Design the replaceable block on which a crawler chain's returning top run slides. It sits on a bracket whose flat top is 175 mm along the chain and 184 mm across, in 12.7 mm plate that can be tapped. The chain's two steel rails run 25 mm above that top; they lie between 38 and 83 mm to either side of the middle, give or take 4 mm as the chain shifts sideways, and nothing touches the space between them. The block carries about 2 kN of chain, which moves both ways at up to 4.8 km/h with grit on it. Production needs 400 a year.

Hardened rails with grit between would soon wear mild steel, so the block is 450 HB wear steel. It is sawn from 25 mm bar, which sets the chain's height without milling.

It is 170 mm wide, only 2 mm beyond the rails on each side. As the chain shifts by 4 mm, they sweep over its edges too, and leave no ridge standing there. It is 190 mm long. Both ends are sawn as ramps at 40° to the flat, because the chain runs both ways and a square end would catch the links. About 130 mm of flat remains on top.

Two M12 countersunk screws hold it to the tapped bracket, 80 mm apart on the centreline. There the 27 mm heads lie between the rails, which stay 20 mm away, so the sockets stay usable when the block is worn and has to come off.

The model, in FreeCAD:

```python
"""Skid. The top run slides over it."""

import math

import FreeCAD as App
import Part
from FreeCAD import Vector

SKID_L, SKID_W, SKID_T, SKID_RAMP, SKID_SCREW_X = 190, 170, 25, 50, 40
CLEARANCE = {4: 4.5, 10: 11, 12: 13.5, 14: 15.5, 16: 17.5}
SINK_D = 27  # for an M12 countersunk head

ramp = SKID_T * math.tan(math.radians(SKID_RAMP))
corners = [(SKID_L / 2, 0), (SKID_L / 2 - ramp, SKID_T), (ramp - SKID_L / 2, SKID_T), (-SKID_L / 2, 0)]
points = [Vector(x, -SKID_W / 2, z) for x, z in corners]
skid = Part.Face(Part.makePolygon(points + points[:1])).extrude(Vector(0, SKID_W, 0))

hole_r, sink_r = CLEARANCE[12] / 2, SINK_D / 2
sink_depth = (sink_r - hole_r) / math.tan(math.radians(90 / 2))
for x in (SKID_SCREW_X, -SKID_SCREW_X):
    hole = Part.makeCylinder(hole_r, SKID_T, Vector(x, 0, 0))
    sink = Part.makeCone(hole_r, sink_r, sink_depth, Vector(x, 0, SKID_T - sink_depth))
    skid = skid.cut(hole).cut(sink)

result = skid
Part.show(result)
```
